This is the inner sheet of one half of a cabinet's end wall, to which 18 mm of lead, about 290 kg, standing on the floor's own lead, is later bonded. Sizes run from the lower front corner, rearward and up. The half is 1233 wide and 2235 mm high, and the doorway takes away everything beyond 533 between heights 100 and 2034. Behind the sheet stand a corner post from 0 to 100 and a door jamb from 383 to 533, with rails behind the strips over and under the doorway. Four hinge lugs, 50 wide and 25 mm high, are already welded to the jamb and pass through at 428 across, at heights 330, 384, 1750 and 1804. An air way of 115 mm is centred at 298 across and 667 up; a fan's pad, 130 mm square, is welded round it on the inside. Twelve a year.

The liner gives the lead a flat, stiff back and ties post and jamb together. I cut it from 4 mm S235 by laser in one C-shaped piece, so no seam crosses the bonded face.

Four millimetres is enough because the sheet is hardly ever on its own. The widest bare span is 283 mm, between post and jamb, and the strips above and below the doorway lie against rails. The lead stands on the floor's lead, so the liner holds it upright and does not hang it.

The hinge lugs are welded to the jamb first. Each slot is therefore 64 x 39 mm, 7 mm larger than the lug on every side, which leaves room for the fillet round the lug's root. The two slots of a hinge keep a web of about 16 mm between them.

The air hole is cut to the full 115 mm. Post, jamb and sheet are all plain S235, and the sheet is welded in before any lead is near.

CAD program (build123d, mm):

```python
"""Near door wall liner. x runs rearward from the cabinet's front face and y up from the ground, so the sheet's lower front corner lies at (27, 238); the lead is bonded to the face z = 0."""

from build123d import *

HEIGHT = 2500
TUBE = 100
SKID_HIGH = 100
SKIN, LEAD, LINER, DECK = 5, 18, 4, 10  # layers of the shield
WALL = SKIN + LEAD + LINER
BASE_TOP = SKID_HIGH + TUBE
DECK_TOP = BASE_TOP + DECK
FLOOR_LEAD_TOP = DECK_TOP + LEAD  # the floor's lead covers the whole plan, and the walls' lead stands on it
FLOOR_TOP = FLOOR_LEAD_TOP + DECK
FRAME_TOP = HEIGHT - WALL
RAIL_TOP = FLOOR_TOP + TUBE  # top of the frame's bottom rails
SIDE_MAZE_AT = (325, 905)
SIDE_PORT = 115
DOOR_Y = 1260
DOOR_Z = 1305
DOOR_WIDE = 768
DOOR_GAP = 4
DOORWAY = (DOOR_Y - 700, DOOR_Y + 700, RAIL_TOP, 2 * DOOR_Z - RAIL_TOP)
HINGE_UP = 710
HINGE_OFF = 35
LUG = 25
LUG_R = 25
HINGE_WASHER = 2
HINGE_PLAY, HINGE_REACH = 0.6, DOOR_WIDE + DOOR_GAP / 2 + HINGE_OFF  # up and down; from the doors' middle to the axis
HINGE_STACK = 3 * LUG + 2 * HINGE_WASHER + HINGE_PLAY


def corners(wide, high):
    return [(x * wide / 2, y * high / 2) for x in (-1, 1) for y in (-1, 1)]


def row(pitch, count):
    return [(k - (count - 1) / 2) * pitch for k in range(count)]


def drill(bores):
    """Cuts the holes out of the part that is being built; threads stand at their major diameter."""
    cutters = [Solid.make_cylinder(b.d / 2, b.depth, Plane(b.at, z_dir=b.along)) for b in bores if b.depth > b.thread]
    threads = [Solid.make_cylinder(b.tap / 2, b.thread, Plane(b.at, z_dir=b.along)) for b in bores if b.tap]
    for tools in (cutters, threads):
        if tools:
            add(tools, mode=Mode.SUBTRACT)


LUG_SPOTS = [(DOOR_Y + u, DOOR_Z + v + w) for u, v in corners(2 * HINGE_REACH, 2 * HINGE_UP) for w in row(HINGE_STACK - LUG, 2)]


def left_cuts(gap):
    """The hinges' lugs pass through the wall to the jambs."""
    return DOORWAY, (*SIDE_MAZE_AT, SIDE_PORT), *((y - LUG_R - gap, y + LUG_R + gap, z - LUG / 2 - gap, z + LUG / 2 + gap) for y, z in LUG_SPOTS)


LEFT_LINER_CUTS = left_cuts(7)
span = (WALL, DOOR_Y, FLOOR_TOP, FRAME_TOP)
thick = LINER
cuts = LEFT_LINER_CUTS
bores = ()

with BuildPart() as part:
    with BuildSketch():
        for k, cut in enumerate((span, *cuts)):
            mode = Mode.SUBTRACT if k else Mode.ADD
            if len(cut) == 4:
                with Locations(((cut[0] + cut[1]) / 2, (cut[2] + cut[3]) / 2)):
                    Rectangle(cut[1] - cut[0], cut[3] - cut[2], mode=mode)
            else:
                with Locations(cut[:2]):
                    Circle(cut[2] / 2, mode=mode)
    extrude(amount=thick)
    drill(bores)

result = part.part
```
